Two sewing needles have to be carried at the lower end of an 8 mm needle bar, whose end face has an M4 thread 11 mm deep. From that face and the bar's axis, the needles stand 2 mm to the left and right. The line through them is turned by 4.6°, which puts the left one 0.16 mm further back and the right one 0.16 mm further forward; the bar is turned in its clamp to set this. The left point is 45.5 mm below the face and the right one 42.1 mm. The needles are 39 mm long with 1.6 mm shanks, and must be quick to change. Each needle's thread comes down from above and should run close in front of its needle. The bar makes 3,500 strokes a minute, with overspeed to 5,500 and 5,200 m/s², and piercing takes 20 N. Apart from the needles, nothing may reach lower than 14 mm below the face, where the presser foot's hinge passes while the foot stands on the bare throat plate. Cloth raises the hinge by its own thickness. 300 a year.

Mass matters at 5,200 m/s², so the holder is one small turned piece of stainless 303, 14 mm across and 12 mm high. That leaves 2 mm above the hinge's limit, and cloth and tape under the foot use it up. Where they are thicker than 2 mm together, a fully round holder would strike the hinge. Its back is therefore milled away from 2.5 mm behind the needles' line, up to 4 mm above the underside. The hinge begins 4 mm behind the bar's axis, so it passes about 1 mm behind the lower part, and has 2 + 4 = 6 mm below the rest. That is enough, as the foot lifts by only 5.8 mm. Behind the cross thread 1.5 mm of metal stays. The holder weighs about 13 g and pulls with 68 N. In the 3 mm neck behind its M4 spigot that is 10 MPa.

The needles' lengths fix their seats: flat-bottomed bores of 1.7 mm, 5.5 mm deep on the left and 8.9 mm on the right. Each needle is pushed up to the floor, so its height needs no setting. One M2 thread runs right across, 3 mm above the underside, and takes a set screw from each side against the shanks.

Two upright 1.5 mm holes, 4.8 mm in front of the needles, lead the threads down. They leave about 1 mm of metal to the rim. Sharp mouths would fray the threads, so both ends of each hole are rounded by 0.3 mm and polished.

The part in FreeCAD (millimetres):

```python
"""Needle holder.

z runs up from its underside, so the needle bar's face lies at z = 12; x runs
through both needles, and -y is the front. NEEDLE_TIPS and HOLDER_Z are heights
above the bench, with the bar at the top of its stroke.
"""

import FreeCAD as App
import Part
from FreeCAD import Vector

PITCH = {2: 0.4, 3: 0.5, 4: 0.7, 5: 0.8, 6: 1, 8: 1.25, 10: 1.5, 14: 2}
GAUGE = 4
NEEDLE_L = 39
NEEDLE_SHANK = 1.6
NEEDLE_TIPS = (143.5, 146.9)
HOLDER_Z = 177
HOLDER_H = 12
HOLDER_EYE_Y = -4.8
EYE_ROUND = 0.3  # at both mouths of the thread holes, which are polished too
BACK_Y, BACK_H = 2.5, 4  # the back is milled away from here, up to this height, for the foot's hinge


def relief(d):
    """The groove in which a thread runs out before a shoulder."""
    return round(d - 1.4 * PITCH[d], 1), max(2 * PITCH[d], 1.5)


def needle_spots():
    return [(side * GAUGE / 2, z) for side, z in zip((-1, 1), NEEDLE_TIPS)]


edge = 0.4
relief_d, relief_l = relief(4)
thread_z = HOLDER_H + relief_l
top = thread_z + 6

profile = Part.makePolygon([
    Vector(x, 0, z)
    for x, z in [
        (0, 0),
        (14 / 2 - edge, 0),
        (14 / 2, edge),
        (14 / 2, HOLDER_H),
        (relief_d / 2, HOLDER_H),
        (relief_d / 2, thread_z),
        (4 / 2, thread_z),
        (4 / 2, top - edge),
        (4 / 2 - edge, top),
        (0, top),
        (0, 0),
    ]
])
holder = Part.Face(profile).revolve(Vector(0, 0, 0), Vector(0, 0, 1), 360)

for x, z in needle_spots():
    seat = Part.makeCylinder((NEEDLE_SHANK + 0.1) / 2, z + NEEDLE_L - HOLDER_Z, Vector(x, 0, 0))
    eye = Part.makeCylinder(1.5 / 2, HOLDER_H, Vector(x, HOLDER_EYE_Y, 0))
    holder = holder.cut(seat).cut(eye)

mouths = [
    e for e in holder.Edges
    if isinstance(e.Curve, Part.Circle) and abs(e.Curve.Center.y - HOLDER_EYE_Y) < 0.01
]
holder = holder.makeFillet(EYE_ROUND, mouths)

tap = Part.makeCylinder(2 / 2, 16, Vector(-8, 0, 3), Vector(1, 0, 0))

back = Part.makeBox(16, 8, BACK_H, Vector(-8, BACK_Y, 0))

result = holder.cut(tap).cut(back)
Part.show(result)
```
